Upper hinge of a folding trolley mast: this piece joins the handle's tube to the two legs. Sizes are from the hinge's axis; angles run anticlockwise from the tube's direction, with the tube to the right and its top side up.

- It turns between two friction discs, 60 mm across and 40 mm apart.
- An 8 mm pivot runs in two bushes, 10 mm outside and 12 mm long, pressed in from the ends.
- An 8 mm lock pin crosses it, locked 23 mm from the axis and lifted to 13.5 mm. It locks at 219° (open) and 349° (folded), without play as it wears, and travels freely between.
- Tube: 35 mm outside, starting 29.5 mm out; two 4.2 mm screws from below at 46 and 62 mm.
- Hands on the grips load the hinge with 100 N m.
- Outdoors; 5,000 a year.

A barrel and a socket in one piece, with a curved track through it, is a die casting's job. The barrel is 60.4 mm across, to match the discs, and hollowed from both sides.

The lifted pin runs in an arc 9.6 mm wide. At each end a notch leads outward, and the ends of the track stop the fold. One flank of each notch slopes by 5°, so a spring pushes the pin into a wedge and takes up wear; 1.2 mm of depth is left for that. At 100 N m the pin presses with 100 / 0.023 = 4.3 kN. I keep a wall round the track over the full 40 mm to share it. The pin still meets the flat flank along a line, at about 700 MPa by Hertz's formula, and cast A380 yields at about 160 MPa. So the flank dents until it bears the load at about three times its yield, 480 MPa. Even if the pin bends and bears on only 5 mm at each face, the dent is 4,300 / (10 × 480) = 0.9 mm wide and 0.03 mm deep. The wedge can take up 1.2 × tan 5° = 0.1 mm, so there is room for it.

The notches are cast narrow and milled, the bush bore is reamed, and the socket is bored to 35.25 mm. It guides the tube over 42.5 mm, more than the tube's diameter, so the two screws only hold it in place.

The part in FreeCAD (millimetres):

```python
"""Handle knuckle."""

import math
import FreeCAD as App
import Part
from FreeCAD import Vector

DRAFT = 1  # barrel, track and gate land
LEAD_IN = 0.6  # at the mouths of seats and sockets
SIDES = (1, -1)  # open notch, folded notch
CASE_FACE = 20  # half the knuckle's thickness
MAST_LEAN = 6.5
UPPER_FOLD = 130
BARREL_R = 30
BUSH_D = 10
LOCK_PIN_D = 8
LOCK_TRAVEL = 9.5
LOCK_RADII = (26, 23)  # of the locked pins, about the lower and the upper pivot
CAST_SLOT = 7
WEDGE, NOTCH_SPARE, NOTCH_CORNER = 5, 1.2, 3  # a notch's sloping flank, and how much deeper a pin may sink on it as they wear
TUBE_D = 35
TUBE_RISE = 44.5
TUBE_SEAT = TUBE_D + 0.25
HANDLE_SOCKET = (40, 29.5, 72)
HANDLE_SOCKET_SCREWS = (46, 62)

O = Vector(0, 0, 0)
X = Vector(1, 0, 0)
Z = Vector(0, 0, 1)


def oblong(x0, x1, y0, y1, z):
    return Part.makePolygon([Vector(x0, y0, z), Vector(x1, y0, z), Vector(x1, y1, z), Vector(x0, y1, z), Vector(x0, y0, z)])


def strip(x0, x1, width, z):
    """A slot's outline along x, with round ends about x0 and x1."""
    r = width / 2
    return Part.Wire([
        Part.LineSegment(Vector(x0, -r, z), Vector(x1, -r, z)).toShape(),
        Part.Arc(Vector(x1, -r, z), Vector(x1 + r, 0, z), Vector(x1, r, z)).toShape(),
        Part.LineSegment(Vector(x1, r, z), Vector(x0, r, z)).toShape(),
        Part.Arc(Vector(x0, r, z), Vector(x0 - r, 0, z), Vector(x0, -r, z)).toShape(),
    ])


def slope(angle):
    return math.tan(math.radians(angle))


def peg(d, z0, z1, draft=DRAFT, axis=Z):
    """It has its size at z0 and narrows toward z1."""
    high = abs(z1 - z0)
    foot, way = axis * z0, axis * (z1 - z0)
    if draft:
        return Part.makeCone(d / 2, d / 2 - high * slope(draft), high, foot, way)
    return Part.makeCylinder(d / 2, high, foot, way)


def lead_in(d, mouth, inward, axis=Z):
    """Chamfers the mouth of a hole."""
    return peg(d + 2 * LEAD_IN, mouth, mouth + inward * 3 * LEAD_IN, 30, axis)


def wedge_notches(angles, seat, mouth):
    """For a lock pin that comes from radius mouth to radius seat, at both ends of a fold. The flank toward the other notch slopes, and wedges the pin."""
    r = LOCK_PIN_D / 2
    outer, inner = seat + r + NOTCH_SPARE, mouth - r
    notch = [(outer, -r), (inner, -r)] + [(x, r / math.cos(math.radians(WEDGE)) + (seat - x) * slope(WEDGE)) for x in (inner, outer)]
    solids = []
    for side, angle in zip(SIDES, angles):
        points = [Vector(x, side * y, -CASE_FACE) for x, y in notch]
        solid = Part.Face(Part.makePolygon(points + points[:1])).extrude(Vector(0, 0, 2 * CASE_FACE))
        solid = solid.makeFillet(NOTCH_CORNER, [e for e in solid.Edges if e.BoundBox.ZLength > CASE_FACE])
        solids.append(solid.rotated(O, Z, angle))
    return solids


LOCK_ANGLES = [270 - MAST_LEAN - TUBE_RISE + a for a in (0, UPPER_FOLD)]
TRACK_R, TRACK_WIDE = LOCK_RADII[1] - LOCK_TRAVEL + 0.2, LOCK_PIN_D + 1.6
TRACK_NOTCH_SPAN = (TRACK_R, LOCK_RADII[1] + NOTCH_SPARE)
TRACK_WEDGES = wedge_notches(LOCK_ANGLES, LOCK_RADII[1], TRACK_R - 0.5)


def lock_track(grow, draft):
    """The arc that the lifted lock pin runs in, with its notches as cast."""
    lean = CASE_FACE * slope(draft)
    r0, r1 = TRACK_R - TRACK_WIDE / 2 - grow, TRACK_R + TRACK_WIDE / 2 + grow
    sector = Part.makeCone(r1, r1 - lean, CASE_FACE, O, Z, UPPER_FOLD)
    sector = sector.cut(Part.makeCone(r0, r0 + lean, CASE_FACE))
    wide = CAST_SLOT + 2.8 * grow
    notch = Part.makeLoft([strip(*TRACK_NOTCH_SPAN, wide, 0), strip(*TRACK_NOTCH_SPAN, wide - 2 * lean, CASE_FACE)], True, True)
    return [sector.rotated(O, Z, LOCK_ANGLES[0])] + [notch.rotated(O, Z, a) for a in LOCK_ANGLES]


d, floor, mouth = HANDLE_SOCKET

# upper half of the casting
knuckle = peg(d, floor + 1, mouth, 0, X).fuse(peg(d, floor + 1, 18, 20, X))
knuckle = knuckle.common(Part.makeBox(100, 100, 50, Vector(0, -50, 0)))
knuckle = knuckle.fuse(peg(2 * BARREL_R + 0.4, 0, CASE_FACE)).removeSplitter()

recess = peg(2 * BARREL_R - 8, CASE_FACE, 2, 2)
recess = recess.cut([peg(BUSH_D + 9, 0, CASE_FACE, 2)] + lock_track(3.7, 2))
knuckle = knuckle.cut(recess)
knuckle = knuckle.cut(lock_track(0, -DRAFT))
knuckle = knuckle.cut(lead_in(BUSH_D, CASE_FACE, -1))

lean = CASE_FACE * slope(DRAFT)
gate_land = Part.makeLoft([
    oblong(-BARREL_R - 2, -BARREL_R, -5, 5, 0),
    oblong(-BARREL_R - 2 - lean, -BARREL_R + lean, -5 - lean, 5 + lean, CASE_FACE),
], True, True)
knuckle = knuckle.cut(gate_land)  # land for the gate

knuckle = knuckle.fuse(knuckle.mirror(O, Z)).removeSplitter()

# bush bore, lock notches, tube socket and its screws
knuckle = knuckle.cut(lead_in(TUBE_SEAT, mouth, -1, X))
knuckle = knuckle.cut(peg(BUSH_D, -CASE_FACE, CASE_FACE, 0))
knuckle = knuckle.cut(TRACK_WEDGES)
knuckle = knuckle.cut(peg(TUBE_SEAT, floor, mouth, 0, X))
knuckle = knuckle.cut([Part.makeCylinder(4.5 / 2, 30, Vector(x, 0, 0), Vector(0, -1, 0)) for x in HANDLE_SOCKET_SCREWS])

result = knuckle.removeSplitter()
Part.show(result)
```
